- Closes the step between the right half of a spray hood and a raised bridge over the lifting links, at the back of a washing robot.
- Datum: x forward from midway between the axles, y to the left, z up from the ground.
- The hood's top is at z = 366. It is flat from x = -714 to -686 and rounded off in front and behind. Its rear wall falls steeply, its front slopes down. It starts at y = -165 and runs on outward.
- The bridge ends at y = -130, from z = 396 up to a crown of about 425.
- An arched way for the links must stay open: 165 to each side of the middle low down, 152 at z = 358, then rounded off to a flat top at z = 396. From x = -778 to -722 an arched frame is bonded into this way, 0.15 inside its outline.
- All joints are bonded. Load: spray and the odd knock.
- 100 a year.

This cover has to meet three neighbours at once: flat hood, curved bridge and arch. It also turns under behind the hood's rear wall, so it would lock on a forming tool. At 100 a year I sinter it in PA12, which needs no tool.

It is a hollow shell with a 2 mm wall. Its outside is one smooth hump from x = -772 to -612, with its top at about z = 425, which fades out on the hood's top at about y = -278. Towards the middle the wall follows the arch, so the links' way stays clear.

The underside is cut to the hood's profile with a gap for adhesive: 0.15 mm on the flat top, where it seats, and up to 0.3 down the front and rear.

At the front the hump meets the hood at a shallow angle and would run out to a feather edge. Ahead of x = -665 I cut the rim back, so that it ends in a blunt land.

CAD program (CadQuery, mm):

```python
"""Right hood shoulder."""

import math
import cadquery as cq

NYLON_WALL = 2
GLUE = 0.15
HOOD_PROFILE = [(-755, 150), (-744, 366, 32), (-636, 366, 90), (-568, 255, 150), (-563, 150)]
HOOD_TOP = 366
HOOD_IN = 165
HOOD_OUT = 452
HUMP_ROWS = (  # x, half width, bottom, top, height of the widest line, fullness above and below it, lean
    (-772, 240, 285, 395, 325, 3.2, 4, 0), (-760, 268, 270, 412, 320, 3.1, 4, 0), (-730, 283, 266, 428, 320, 3, 4, 0),
    (-685, 285, 266, 429, 320, 3, 4, 0), (-642, 278, 270, 402, 318, 3, 4, 0), (-612, 258, 280, 345, 310, 3, 4, 0))
ARCH_SIDE = [(HOOD_IN, 150), (HOOD_IN, 270, 200), (146, 396, 44)]
BRIDGE_HALF = 130
SHOULDER_LIP_X, SHOULDER_LIP_Z = -665, 328.5  # ahead of this x the rim is cut back to a land
SHOULDER_LIP = [(-150, 320), (-150, SHOULDER_LIP_Z), (-244, SHOULDER_LIP_Z), (-257, 335, 50), (-277, HOOD_TOP), (-277, 320)]
WAIST_Z = 940


def cos(degrees):
    return math.cos(math.radians(degrees))


def sin(degrees):
    return math.sin(math.radians(degrees))


def outline(corners, grow=0):
    """Sketch of a polygon, offset outward; a third number rounds that corner."""
    wire = cq.Wire.makePolygon([cq.Vector(c[0], c[1], 0) for c in corners], close=True)
    for x, y, radius in (c for c in corners if len(c) == 3):
        corner = min(wire.Vertices(), key=lambda v: (v.Center() - cq.Vector(x, y, 0)).Length)
        wire = wire.fillet2D(radius, [corner])
    if grow:
        wire = wire.offset2D(grow, "intersection")[0]
    return cq.Sketch().face(wire)


def along_x(sketch, x0, x1):
    """Extrudes a (y, z) sketch."""
    return cq.Workplane("YZ", origin=(x0, 0, 0)).placeSketch(sketch).extrude(x1 - x0)


def ring(x, half, bottom, top, mid, above, below, lean):
    """Points round one section of the skin, a superellipse that leans about the waist."""
    points = []
    for k in range(32):
        c, s = cos(11.25 * k - 90), sin(11.25 * k - 90)
        power, high = (above, top - mid) if s > 0 else (below, mid - bottom)
        r = (abs(c) ** power + abs(s) ** power) ** (-1 / power)
        z = mid + r * s * high
        points.append(cq.Vector(x + lean * (z - WAIST_Z), half * r * c, z))
    return points


def skin(rows, inset=0):
    """A solid lofted through rows; inset gives the room inside an even wall."""
    rails = [cq.Edge.makeSpline(list(p), parameters=list(range(len(rows)))) for p in zip(*(ring(*r) for r in rows))]
    rear, front = (cq.Vector(way, 0, -way * row[-1]).normalized() for way, row in ((-1, rows[0]), (1, rows[-1])))
    last = 3 * (len(rows) - 1)
    wires = []
    for j in range(last + 1):
        points = [rail.positionAt(j / 3, mode="parameter") for rail in rails]
        mitred = []
        for k, rail in enumerate(rails):
            along = rail.tangentAt(j / 3, mode="parameter")
            a = (points[(k + 1) % len(rails)] - points[k - 1]).cross(along).normalized()
            b = {0: rear, last: front}.get(j, a)
            mitred.append(points[k] - (a + b) * (inset / (1 + a.dot(b))))
        edge = cq.Edge.makeSpline(mitred, periodic=True, parameters=list(range(len(mitred) + 1)))
        wires.append(cq.Wire.assembleEdges([edge]))
    return cq.Workplane(obj=cq.Solid.makeLoft(wires))


def arch(grow):
    return along_x(outline(ARCH_SIDE + [(-y, *rest) for y, *rest in ARCH_SIDE[::-1]], grow), -800, -600)


def hump(inset, right, left):
    """A length of the cover that rises from the hood over the lift."""
    return (
        cq.Workplane("XY")
        .box(300, left - right, 300)
        .translate((-700, (right + left) / 2, 350))
        .intersect(skin(HUMP_ROWS, inset))
    )


def hood_shoulder():
    """The right one. It lies on the hood's flat top; the adhesive fills the wider gap down the sides."""
    room = hump(NYLON_WALL, -HOOD_OUT, -BRIDGE_HALF - NYLON_WALL).cut(arch(NYLON_WALL))
    hood = (
        cq.Workplane("XZ", origin=(0, 0, -GLUE))
        .placeSketch(outline(HOOD_PROFILE, 2 * GLUE))
        .extrude(HOOD_OUT)
    )
    return (
        hump(0, -HOOD_OUT, -BRIDGE_HALF)
        .cut(arch(0))
        .cut(room)
        .cut(hood)
        .cut(along_x(outline(SHOULDER_LIP), SHOULDER_LIP_X, -600))
    )


result = hood_shoulder()
```
